400,000 a year: the leg of a four-legged toy quadcopter. It closes a hollow arm, carries the toy on the floor and keeps walls off the propeller. One design must fit every corner.

Datum: r from the toy's centre, z from the floor.
- Arm rim (r/z/half width): 16.5/31/4.4, 28/31/4.4, 38/34.2/4.8, 45/38/5.6, 57/42.9/6.6, 68/41.2/4.9, 75/38.9/3.7.
- Arm key: r 23.5, 5 x 2, z 32 to 33.7, on a 2.2 mm spine.
- Arm bosses, 3.2 across, with pilots for 1.4 x 5 screws: tops z 34 at r 32.4, z 43.6 at r 66.4.
- Screw from below: r 47, seat top z 37.4.
- Motor cap, r 58.5, z 38: must not rise in a crash.
- Propeller, 60 across, r 58.5, z 10.4 to 16.5.

Limits: r 108, ±35, z 55; up to r 28, ±4.5, z 35.5. A 0.8 m drop gives each leg 0.12 J; a wall bump, 0.016 J. Tools open straight.

The leg has to be stiff over the arm and springy beyond it, so it is one ABS injection moulding: a cover, a shin and a forked foot. It is symmetrical about its own plane and fits any corner.

The cover is a channel open downward, with 1 mm side walls. Pocket, cups and screw holes are all upright, so the tool opens straight. The pocket takes the arm's key and stops sliding, so that leg and arm bend as one tube. The roof thickens to over 2 mm where landings bend it most. A post ends 0.3 mm over the motor cap.

The shin passes outside the propeller and splits into two prongs about 55 mm apart overall, some 6 mm clear of the blade tips. A 3 mm radius joins them, since landings pull them apart.

I estimate a permanent set at about 10 N, after some 10 mm of give: 0.05 J. That is short of the 0.12 J drop, and a wall bump may push the prongs into the blades; both have to be tested.

The part in build123d (millimetres):

```python
"""Leg."""

import functools
import math
from build123d import *

ROTOR_R = 58.5
WALL = 1.0  # legs and arms
DRAFT = 2
PIN_DRAFT = 1
GAP = 0.1  # between mouldings that meet
FIT = 0.3  # on the diameter, where one moulding enters another
LEAD_IN = 0.3
SCREW_L = 5
PILOT_D, CLEAR_D, HEAD_ROOM_D = 1.1, 1.6, 3
BOSS_D = 3.2  # takes the thread
CUP_D, CUP_DEPTH = 5.5, 0.8  # takes the head, and the end of the other boss
SEAT = 1.0  # under a head
TIP_ROOM = 0.6
SEAM_Z = 31
LEG_ROWS = [
    (16.5, SEAM_Z, 4.4, 2.2, 4.4, 0.9, 3),
    (28, SEAM_Z, 4.4, 2.2, 4.4, 0.9, 3),
    (32, 31.4, 4.4, 2.2, 4.8, 0.9, 3.5),
    (38, 34.2, 4.8, 2.2, 4.6, 0.9, 3.6),
    (45, 38, 5.6, 2, 4.6, 1.2, 4),
    (52, 41.6, 6.4, 1.8, 4.9, 1.8, 5),
    (57, 42.9, 6.6, 1.8, 5.3, 2.1, 5.3),
    (62, 42.7, 6.1, 1.7, 5, 1.8, 4.8),
    (68, 41.2, 4.9, 1.6, 4.1, 0.9, 3),
    (75, 38.9, 3.7, 1.6, 3.7, 0.7, 1.2),
]
LAP = 0.6  # the halves reach so far past the middle
FORK_ROWS = [
    (80, -LAP, 36.4, 0, 3.8, 0, 0, 0, 3.9, 1.6, 1.2),
    (83.5, -LAP, 33.8, 0, 3.6, 0, 1.4, 0, 3.1, 1.5, 1.2),
    (87.2, -LAP, 29.2, 0, 3.4, 0, 1.9, 0, 2.2, 1.4, 1.2),
    (90.5, -LAP, 24, 0, 3.1, 0, 2.3, 0, 1.4, 1.4, 1.2),
    (93.3, -LAP, 19.2, -0.5, 3.2, 0.7, 2.7, 0, 0.8, 1.4, 1.2),
    (94.5, 0, 16.4, -0.8, 3.6, 2.4, 2.6, 0, 0, 1.3, 1.5),
    (94.7, 3.2, 14.5, -0.3, 2.1, 3.1, 2.6, 0.5, 0, 1.3, 1.3),
    (94.4, 7, 12.2, 0.8, 1.3, 3.6, 2.4, 1, 0, 1.3, 1.5),
    (93.2, 10, 10.4, 1.8, 1.2, 4.3, 2, 1.8, 0, 1.3, 1.6),
    (87, 17.4, 5, 1.3, 1.1, 3.7, 1.8, 1.9, 0, 1.3, 1.6),
    (81.2, 23.8, 0.6, 0.6, 0.5, 3.3, 1.5, 1.9, 0, 1.3, 1.5),
    (79.2, 25.1, 0, 0.2, 0.5, 3.2, 0.2, 2.2, 0, 1.3, 1.4),
    (75.3, 25.3, 1.4, 0.2, 0.3, 2.1, 0, 1.6, 0, 1.2, 1.2),
]
CROTCH_R, CROTCH_Z = 3, 16.4  # the round between the prongs, which every landing pulls open; its top
LEG_BLENDS = (0, 0, 0.5, 0.3, 0)  # at the shoulder and the crest
LEG_ROOT_R, ARM_END_R = LEG_ROWS[0][0], LEG_ROWS[-1][0]
SHIN_ROWS = [(80, 36.4, 2.5, 1.3, 2.9, 0.6, 0), (83.5, 33.8, 2.2, 1.2, 2.7, 0.6, 0), (87.2, 29.2, 2.1, 1.2, 2.8, 0.6, 0), (90, 24.8, 2, 1.2, 2.6, 0.6, 0)]  # its hollow runs on so far
ROOF_SLANT = 1.25  # upright thickness of a sloping wall, in walls
KNEE_CAP, KNEE_CAP_LEAN = [(40, 0.8, -0.3), (46, 2.3, 0.1), (52, 3.3, 0.2), (57, 3.7, 0.2), (62, 3, 0.15), (65, 1.8, -0.3)], 0.3  # r, half width, top over the crest
ROOT_WALLS = [(15, 1), (24, 1), (30, 2), (36, 2), (44, 1), (66, 1), (72, 2), (76, 2), (80, 1.4), (91, 1.5)]  # r and roof of the leg, in walls: thick where a landing or a bump bends it most
SPINE_W = 2.2
SPINE_LIFT = 1
SPINE_Z = SEAM_Z + SPINE_LIFT
KEY_R, KEY_L, KEY_W, KEY_H = 23.5, 5, 2, 1.7  # on the spine: it clocks the leg and keeps it from sliding, so that leg and arm bend as one tube
ROOT_SCREW_R, ROOT_SCREW_Z, ROOT_CUP_DEPTH = 32.4, 35, 1.6
KNEE_SCREW_R, KNEE_SCREW_Z = 66.4, 44.6
UNDER_SCREW_R = 47
UNDER_SCREW_Z = 36.4
ROOT_BOSS_Z, KNEE_BOSS_Z, UNDER_BOSS_Z = ROOT_SCREW_Z - SEAT, KNEE_SCREW_Z - SEAT, UNDER_SCREW_Z + SEAT  # where the bosses meet
STAY_L, STAY_T, STAY_H, STAY_PLAY = 5, 1.1, 12, 0.3  # backs the motor's cap in a crash, and clears a motor 0.2 over its length
POD_ROWS = [(17, 53.2, 63.8, 5.3), (27, 53, 64, 5.5), (31, 52.2, 64.4, 5.6), (34, 50.5, 65.1, 5.7), (36.5, 48.4, 66.5, 5.8), (38.5, 46.5, 69, 5.85), (41, 45.5, 70.5, 5.9), (44, 45, 71.5, 6)]
POD_Z = POD_ROWS[0][0]
MOTOR_L = 20
MOTOR_Z = POD_Z + WALL  # its front face, which looks down
MOTOR_CAP_Z = MOTOR_Z + MOTOR_L
ABOVE = 50
UP, DOWN = (0, 0, 1), (0, 0, -1)


def between(rows, by, share):
    """The row at that share of the run through rows, on curves that never overshoot. The columns in `by` measure the run."""
    steps = [math.dist([a[i] for i in by], [b[i] for i in by]) for a, b in zip(rows, rows[1:])]
    rates = [[(v - u) / h for u, v in zip(a, b)] for a, b, h in zip(rows, rows[1:], steps)]
    slopes = [rates[0], *([2 * p * q / (p + q) if p * q > 0 else 0 for p, q in zip(a, b)] for a, b in zip(rates, rates[1:])), rates[-1]]
    run, k = share * sum(steps), 0
    while k < len(steps) - 1 and run > steps[k]:
        run, k = run - steps[k], k + 1
    t, h = run / steps[k], steps[k]
    return tuple((1 + 2 * t) * (1 - t) ** 2 * a + t * (1 - t) ** 2 * h * p + t * t * (3 - 2 * t) * b + t * t * (t - 1) * h * q for a, b, p, q in zip(rows[k], rows[k + 1], slopes[k], slopes[k + 1]))


def even(rows, count, by=(0,)):
    """Rows at even steps: a loft through uneven sections bulges."""
    return [between(rows, by, k / (count - 1)) for k in range(count)]


def row_at(rows, first):
    return between(rows, (0,), (first - rows[0][0]) / (rows[-1][0] - rows[0][0]))


def stretch(rows, start, end, count):
    return [row_at(rows, start + (end - start) * k / (count - 1)) for k in range(count)]


def outline(corners, rounds=0):
    """A face through the corners, each blended over the length given for it."""
    corners = [Vector(c) for c in corners]
    rounds = rounds if isinstance(rounds, tuple) else (rounds,) * len(corners)
    after = corners[1:] + corners[:1]
    ends = [[c + (o - c).normalized() * min(rounds[k], 0.4 * (o - c).length) for o in (corners[k - 1], after[k])] for k, c in enumerate(corners)]
    edges = []
    for k, corner in enumerate(corners):
        if rounds[k]:
            edges.append(Edge.make_bezier(ends[k][0], corner, ends[k][1]))
        edges.append(Edge.make_line(ends[k][1], ends[(k + 1) % len(corners)][0]))
    return Face(Wire(edges))


def grown(points, by):
    """An anticlockwise outline with each side moved out by so much."""
    corners = [Vector(p) for p in points]
    outward = [(b - a).normalized().cross(Vector(UP)) for a, b in zip(corners, corners[1:] + corners[:1])]
    return [c + (outward[k - 1] + outward[k]) * (by / (1 + outward[k - 1].dot(outward[k]))) for k, c in enumerate(corners)]


def plan(points, z, grow=0, corner=0):
    """A level sketch of the outline, grown or shrunk, with round corners."""
    with BuildSketch(Plane.XY.offset(z)) as sketch:
        Polygon(*grown(points, grow), align=None)
        if corner:
            fillet(sketch.vertices(), corner)
    return sketch.sketch


def pin(x, y, root, tip, d, draft=PIN_DRAFT):
    """An upright boss or core pin, d across at its tip and drafted from its root."""
    radii = (d / 2 + abs(tip - root) * math.tan(math.radians(draft)), d / 2)
    seat = Plane((x, y, root), z_dir=UP if tip > root else DOWN)
    return Solid.make_cone(*radii, abs(tip - root), seat) if draft else Solid.make_cylinder(d / 2, abs(tip - root), seat)


def block(wide, y0, y1, root, tip, draft=PIN_DRAFT, x=0, corner=0):
    """An upright block from y0 to y1, of that size at its tip and drafted from its root."""
    with BuildPart() as solid:
        extrude(plan([(x + wide / 2, y0), (x + wide / 2, y1), (x - wide / 2, y1), (x - wide / 2, y0)], tip, corner=corner), amount=abs(tip - root), dir=DOWN if tip > root else UP, taper=-draft)
    return solid.part


def bore(x, y, mouth, floor, d):
    """A straight hole with a lead-in at its mouth."""
    way = math.copysign(1, floor - mouth)
    return [pin(x, y, mouth, floor, d, draft=0), pin(x, y, mouth, mouth + way * LEAD_IN, d, draft=30)]


def pilot(x, y, mouth, head_z):
    """The hole in which a screw, with its head at head_z, forms its thread."""
    return bore(x, y, mouth, head_z + math.copysign(SCREW_L + TIP_ROOM, mouth - head_z), PILOT_D)


def screw_seat(x, y, head_z, outside):
    """Room for the head, open toward z = outside, and the hole through its seat."""
    return [pin(x, y, outside, head_z, HEAD_ROOM_D), pin(x, y, head_z, head_z + math.copysign(SEAT, head_z - outside), CLEAR_D, draft=0)]


def cup(x, y, rim, floor):
    """The recess that centres the end of the mating boss."""
    return pin(x, y, rim, floor, BOSS_D + FIT, DRAFT)


def leg_rows():
    cover = [(r, -LAP, z, 0, half + LAP, 0, 0, 0, high, skirt, crest + LAP) for r, z, half, skirt, high, crest, _ in LEG_ROWS]
    return even(cover + FORK_ROWS, 72, by=(0, 1, 2))


def leg_corners(row):
    """Middle of the underside, its edge, shoulder, edge of the crest and middle of the crest."""
    root, across, through = Vector(row[:3]), Vector(row[3:6]), Vector(row[6:9])
    skirt, crest = row[9] / through.length, row[10] / across.length
    return [root, root + across, root + across * 0.97 + through * skirt, root + across * crest + through, root + through]


def cover_section(row, wall, below, roof=1):
    """The roof of the leg, so much inside its skin, carried on below the seam."""
    r, z, half, skirt, high, crest, _ = row
    side = [(half - wall + 0.02 * below, z - below), (0.97 * half - wall, z + skirt - 0.6 * wall * roof), (crest - 0.2 * wall * roof, z + high - ROOF_SLANT * wall * roof)]
    return outline([(r, y, z) for y, z in side] + [(r, -y, z) for y, z in side[::-1]])


@functools.cache
def leg_room(wall, below):
    with BuildPart() as room:
        loft([cover_section(row, wall, below, row_at(ROOT_WALLS, row[0])[1]) for row in stretch(LEG_ROWS + SHIN_ROWS, LEG_ROOT_R - 1, SHIN_ROWS[-1][0] + (WALL - wall) / 2, 36)])
    return room.part


def knee_cap_section(row):
    """The raised shield on the knee. Its foot is sunk into the leg's roof."""
    r, half, proud = row
    _, z, wide, skirt, high, crest, _ = row_at(LEG_ROWS, r)
    fall = (high - skirt) * max(half - crest, 0) / (0.97 * wide - crest)
    top, foot = z + high + proud, z + high - fall - 0.7 * WALL
    side = [(half + KNEE_CAP_LEAN, foot), (half - KNEE_CAP_LEAN, top - 0.1 - 0.55 * fall), (0.3 * half, top)]
    return outline([(r, y, z) for y, z in side] + [(r, -y, z) for y, z in side[::-1]], (0, 0.4, 0.6, 0.6, 0.4, 0))


def key(root, tip, grow=0):
    """The oblong key on the spine, or so much more all round."""
    with BuildPart() as solid:
        with BuildSketch(Plane.XY.offset(tip)):
            with Locations((KEY_R, 0)):
                RectangleRounded(KEY_L + 2 * grow, KEY_W + 2 * grow, LEAD_IN + grow)
        extrude(amount=root - tip, taper=-PIN_DRAFT)
    return solid.part


@functools.cache
def make_leg():
    with BuildPart() as leg:
        loft([outline(leg_corners(row), LEG_BLENDS) for row in leg_rows()])
        split(bisect_by=Plane.XZ, keep=Keep.BOTTOM)
        mirror(about=Plane.XZ)
        with BuildSketch(Plane.YZ.offset(ARM_END_R)):
            with Locations((0, CROTCH_Z - CROTCH_R)):
                Circle(CROTCH_R)
        extrude(amount=ARM_END_R, mode=Mode.SUBTRACT)
        split(bisect_by=Plane((LEG_ROOT_R + GAP, 0, SEAM_Z), z_dir=(1, 0, -math.tan(math.radians(DRAFT)))))
        loft([knee_cap_section(row) for row in even(KNEE_CAP, 14)])
        add(leg_room(WALL, 1), mode=Mode.SUBTRACT)
        with BuildPart() as inside:
            add(key(ABOVE, SPINE_Z + GAP, GAP + WALL))
            add(pin(ROOT_SCREW_R, 0, ABOVE, ROOT_BOSS_Z - ROOT_CUP_DEPTH, CUP_D))
            add(pin(UNDER_SCREW_R, 0, ABOVE, UNDER_BOSS_Z, BOSS_D))
            add(pin(KNEE_SCREW_R, 0, ABOVE, KNEE_BOSS_Z - CUP_DEPTH, CUP_D))
            with BuildSketch(Plane.XY.offset(MOTOR_CAP_Z + STAY_PLAY)):
                with Locations((ROTOR_R, 0)):
                    Rectangle(STAY_L, STAY_T)
            extrude(amount=STAY_H, taper=-PIN_DRAFT)
            add(leg_room(WALL / 2, 8), mode=Mode.INTERSECT)
        with BuildPart(mode=Mode.SUBTRACT):  # holes
            add(key(SPINE_Z, SPINE_Z + KEY_H + 2 * GAP, GAP))
            add(screw_seat(ROOT_SCREW_R, 0, ROOT_SCREW_Z, ABOVE))
            add(cup(ROOT_SCREW_R, 0, ROOT_BOSS_Z - ROOT_CUP_DEPTH, ROOT_BOSS_Z))
            add(block(CUP_D / 2, -(SPINE_W + FIT) / 2, (SPINE_W + FIT) / 2, SPINE_Z, ROOT_BOSS_Z, x=ROOT_SCREW_R + CUP_D / 3))  # the cup straddles the rising spine
            add(pilot(UNDER_SCREW_R, 0, UNDER_BOSS_Z, UNDER_SCREW_Z))
            add(screw_seat(KNEE_SCREW_R, 0, KNEE_SCREW_Z, ABOVE))
            add(cup(KNEE_SCREW_R, 0, KNEE_BOSS_Z - CUP_DEPTH, KNEE_BOSS_Z))
    return leg.part


result = make_leg()
```
